- Carries the far end of a 1.2 kg server card: links the card's frame to the chassis's card guide.
- Datum, mm: x from the part's centreline, y from the board's front end, z from the card's rear face.
- Frame end at y 266.7, up to z 13.6, with M2.5 threads at x ±15.5, z 9.8.
- Card guide: ends at y 312 and is made for a circuit board's edge at z 2.65 to 4.22.
- Free room: x −35 to +28, from z 0 up. A power cable runs beyond x −35. Air enters the card above z 13.6, so that area stays clear.
- Load: 59 N at the guide, square to the board, in a 10 g transport shock.
- Indoor air, no corrosion beyond storage damp.
- 100,000 a year.

The load bends a thin tongue about 45 mm long, so I choose steel: S355, 1.5 mm, stamped, tumbled and painted. In a guide made for a 1.57 mm board it also has the right thickness.

An upright leg, 55 mm wide and ending at z 13.6, takes the two screws and stays under the air inlet. From its foot the tongue runs out at z 0.5, then steps up 2.15 mm at 40° to the guide's level.

Four slots of 7 x 25 mm lie in the tongue and leave 27 mm of width. There the stress is 59 x 36.9 / (27 x 1.5² / 6) = 215 MPa, under the 355 MPa yield.

Only the middle 35.6 mm is stepped. An ear on each side stays flat and gives the guide 7.6 mm of depth, where the strip behind the step has 5.5 mm. Relief slots 1.8 mm wide part ears and step, so the bend doesn't tear them. Each ear has a 3.2 mm hole.

The part in OpenSCAD (millimetres):

```openscad
// Extender.

$fn = 96;
eps = 0.01;

REAR = 266.7;
FULL_LENGTH = 312;
CLEAR_HOLE = 2.9;
BOARD_Z = 2.65;
BOARD_T = 1.57;
BOARD_TOP = BOARD_Z + BOARD_T;
EXTENDER_X = 70.5;
EXTENDER_W = 55;
EXTENDER_T = 1.5;
EXTENDER_Z = 0.5;
EXTENDER_HIGH = 13.6;
STEP_Y = 302.3;
STEP_ANGLE = 40;
STEP_W = 35.6;
STEP_RELIEF = 1.8;
EAR_Y = 304.4;
STEP_RISE = BOARD_Z - EXTENDER_Z;
BEND_MID = 1.5 * EXTENDER_T;
STEP_FLAT = (STEP_RISE - 2 * BEND_MID * (1 - cos(STEP_ANGLE))) / sin(STEP_ANGLE);
STEP_RUN = 2 * BEND_MID * sin(STEP_ANGLE) + STEP_FLAT * cos(STEP_ANGLE);
EXTENDER_SLOT = [7, 25];
EXTENDER_SLOT_PITCH = 12.7;
EXTENDER_SLOT_Y = 285.6;
EAR_HOLE = 3.2;
EAR_HOLE_AT = [23.5, 308.2];
EXTENDER_CHAMFER = 6;
EXTENDER_SCREWS = [for (i = [-1, 1]) [EXTENDER_X + i * 15.5, 9.8]];

t = EXTENDER_T;
half = EXTENDER_W / 2;
step_end = STEP_Y + STEP_RUN;
ear_x = STEP_W / 2 + STEP_RELIEF / 2; // the ears start within the reliefs

// points of an arc, both ends included
function arc(centre, r, from, to, n = 24) =
    [for (i = [0:n]) let (a = from + (to - from) * i / n) centre + r * [cos(a), sin(a)]];

module both_sides() {
    children();
    mirror([1, 0, 0]) children();
}

// Slots, reliefs and ear holes.
module extender_cutouts() {
    top = STEP_Y + STEP_RUN + EXTENDER_T;
    inner = STEP_W / 2;
    outer = STEP_W / 2 + STEP_RELIEF;

    linear_extrude(2 * BOARD_TOP, center = true) {
        // reliefs
        both_sides()
            polygon(concat(
                [[inner, STEP_Y], [half + 1, STEP_Y], [half + 1, EAR_Y]],
                arc([outer + 0.75, EAR_Y + 0.75], 0.75, 270, 180),
                arc([outer - 0.8, top - 0.8], 0.8, 0, 90),
                arc([inner + 0.8, top - 0.8], 0.8, 90, 180)
            ));

        // ear holes
        both_sides()
            translate(EAR_HOLE_AT) circle(d = EAR_HOLE);

        // slots
        for (i = [-1.5:1.5])
            translate([i * EXTENDER_SLOT_PITCH, EXTENDER_SLOT_Y])
                offset(r = 2) offset(delta = -2)
                    square(EXTENDER_SLOT, center = true);
    }
}

// side view of the bent sheet; the outside of each bend has radius 2 * t
module sheet_profile() {
    rear_bend = [REAR + 2 * t, EXTENDER_Z + 2 * t];
    lower_bend = [STEP_Y, EXTENDER_Z + 2 * t];
    upper_bend = [step_end, BOARD_Z - t];
    polygon(concat(
        [[REAR, EXTENDER_HIGH]],
        arc(rear_bend, 2 * t, 180, 270),
        arc(lower_bend, 2 * t, 270, 270 + STEP_ANGLE),
        arc(upper_bend, t, 90 + STEP_ANGLE, 90),
        [[FULL_LENGTH, BOARD_Z], [FULL_LENGTH, BOARD_Z + t]],
        arc(upper_bend, 2 * t, 90, 90 + STEP_ANGLE),
        arc(lower_bend, t, 270 + STEP_ANGLE, 270),
        arc(rear_bend, t, 270, 180),
        [[REAR + t, EXTENDER_HIGH]]
    ));
}

// cuts the upper corner off the rear flange
module flange_chamfer() {
    translate([0, REAR + t + eps, 0])
        rotate([90, 0, 0])
            linear_extrude(t + 2 * eps)
                polygon([
                    [half - EXTENDER_CHAMFER - eps, EXTENDER_HIGH + eps],
                    [half + eps, EXTENDER_HIGH - EXTENDER_CHAMFER - eps],
                    [half + eps, EXTENDER_HIGH + eps]
                ]);
}

// rounds a corner that has the ear to its left and above
module corner_round() {
    difference() {
        translate([-t, -eps]) square(t + eps);
        translate([-t, t]) circle(t);
    }
}

module extender() {
    difference() {
        union() {
            // the ears stay flat beside the step
            difference() {
                rotate([90, 0, 90])
                    linear_extrude(EXTENDER_W, center = true)
                        sheet_profile();
                both_sides()
                    translate([ear_x, STEP_Y, 0])
                        cube([half - ear_x + eps, STEP_RUN, BOARD_TOP]);
            }
            both_sides()
                translate([ear_x, EAR_Y, BOARD_Z])
                    cube([half - ear_x, STEP_RUN, t]);
        }

        both_sides() flange_chamfer();

        extender_cutouts();

        // outer corners of the ears
        both_sides()
            linear_extrude(2 * BOARD_TOP, center = true) {
                translate([half, FULL_LENGTH]) mirror([0, 1]) corner_round();
                translate([half, EAR_Y]) corner_round();
            }

        // screw holes in the rear flange
        for (p = EXTENDER_SCREWS)
            translate([p[0] - EXTENDER_X, REAR - eps, p[1]])
                rotate([-90, 0, 0])
                    cylinder(d = CLEAR_HOLE, h = t + 2 * eps);
    }
}

extender();
```
